- Where seven leads leave a drone's power box, rain must stay out. This part closes the upper half of that opening; another seal fills the lower half.
- Datum: the row of lead centres, level, with zero in the middle of the box.
- Leads: 5 mm at 0; 6.5 mm at ±10.5 and ±25.5; 4 mm at ±18.
- Box walls: 89.2 mm apart, up to their rims 32.1 mm above the row. Above the rims the room is as wide as the lid inside, 96.4 mm.
- Lid's underside: 34.0 mm above the row. The part comes off and goes back on with the lid.
- The lower seal is soft and, when free, stands 1 mm above the row.
- Free length along the leads: 22 mm.
- No load but its own squeeze. Vibration and rain.
- Two a box, 600 a year.

The opening has a row of leads across it, so the seal has to close round them without being threaded on. Splitting it along the lead centres solves that: this half has open notches and comes down with the lid, to whose underside it is stuck.

Foam follows the leads and the box's walls under light pressure. Between the walls the piece is 91.2 mm wide for a room of 89.2, so it presses on each wall by 1 mm. It also reaches 1 mm below the row. With the lower seal standing 1 mm above it, the two squeeze each other by 2 mm in all.

Rain could get in at two places. Notches centred on the row would lie 1 mm inside this piece's lower edge, and 1 mm inside the lower seal's upper edge. Where the edges meet, each hole would be 2 mm higher than its lead, and the squeeze, spread over the height of both pieces, would take back only part of that. So the notches are centred on the free edge, 1 mm below the row, and are 1 mm smaller across than their leads: 4 mm in the middle, and 5.5 and 3 mm for the others. The lower seal's designer is asked for the same on that piece's own edge, 1 mm above the row; the holes close only when both halves have it.

The box's walls also end 1.9 mm under the lid, so a piece 91.2 mm wide all the way up would leave a gap 1.9 mm high and 2.6 mm wide over each rim. The top 3 mm of the piece is therefore 98.4 mm wide: it lies on both rims, squeezed by 1.1 mm, and presses on each side of the lid by 1 mm.

A thickness of 8 mm is easily held in the free length. It is laser-cut from flat sheet, which needs no die for 600 a year.

The part in build123d (millimetres):

```python
"""Lid end seal."""

from build123d import *

ARM_Z = 510
RAIL_H = 63.5
RAIL_UNDER = ARM_Z - RAIL_H / 2
BEAM_W = 96
BEAM_H = 52
BEAM_T = 3.42
BEAM_Z = RAIL_UNDER - BEAM_T
LID_T = 1.9
LID_W = BEAM_W + 2 * LID_T + 0.4
LID_TOP = BEAM_Z + BEAM_H + 2 * LID_T
END_SEAL_T = 8
END_SEAL_PRESS = 1
END_SEAL_GRIP = 1  # the notches are so much smaller across than their leads
END_SEAL_TOP = 3  # height of the wide top, which lies on the box's rims
BOARD_T = 2.0
BOARD_LIFT = 8
BOARD_Z = RAIL_UNDER + BOARD_LIFT
PLUG_AT = (84, 18)
LEAD_PITCH = 7.5
PLUG_SIZE = (28, 24, 13)
AUX_LEAD = 5
LEAD_Z = BOARD_Z + BOARD_T + PLUG_SIZE[2] / 2
POWER_LEAD = 6.5
SIGNAL_LEAD = 4
ARM_LEADS = [(1, POWER_LEAD, "red"), (0, SIGNAL_LEAD, "grey"), (-1, POWER_LEAD, "black")]
BOTH = (1, -1)


def panel(u, v, r=0, mode=Mode.ADD):
    with Locations((sum(u) / 2, sum(v) / 2)):
        size = abs(u[1] - u[0]), abs(v[1] - v[0])
        RectangleRounded(*size, r, mode=mode) if r else Rectangle(*size, mode=mode)


def disc(centre, r, mode=Mode.ADD):
    with Locations(centre):
        Circle(r, mode=mode)


upper = True

half, floor, rim, roof = BEAM_W / 2 - BEAM_T + END_SEAL_PRESS, RAIL_UNDER - LEAD_Z, BEAM_Z + BEAM_H - LEAD_Z, LID_TOP - LID_T - LEAD_Z
lid_half = LID_W / 2 - LID_T + END_SEAL_PRESS
edge = -END_SEAL_PRESS if upper else END_SEAL_PRESS  # the free edge, on which the notches are centred
with BuildPart() as seal:
    with BuildSketch():
        if upper:
            panel((-half, half), (-END_SEAL_PRESS, roof))
            panel((-lid_half, lid_half), (roof - END_SEAL_TOP, roof))
        else:
            panel((-half, half), (floor, rim), BEAM_T)
            panel((-half, half), (END_SEAL_PRESS, rim), mode=Mode.SUBTRACT)
        for x, d in [(0, AUX_LEAD), *((s * PLUG_AT[1] + k * LEAD_PITCH, d) for s in BOTH for k, d, _ in ARM_LEADS)]:
            disc((x, edge), (d - END_SEAL_GRIP) / 2, Mode.SUBTRACT)
    extrude(amount=END_SEAL_T)

result = seal.part
```
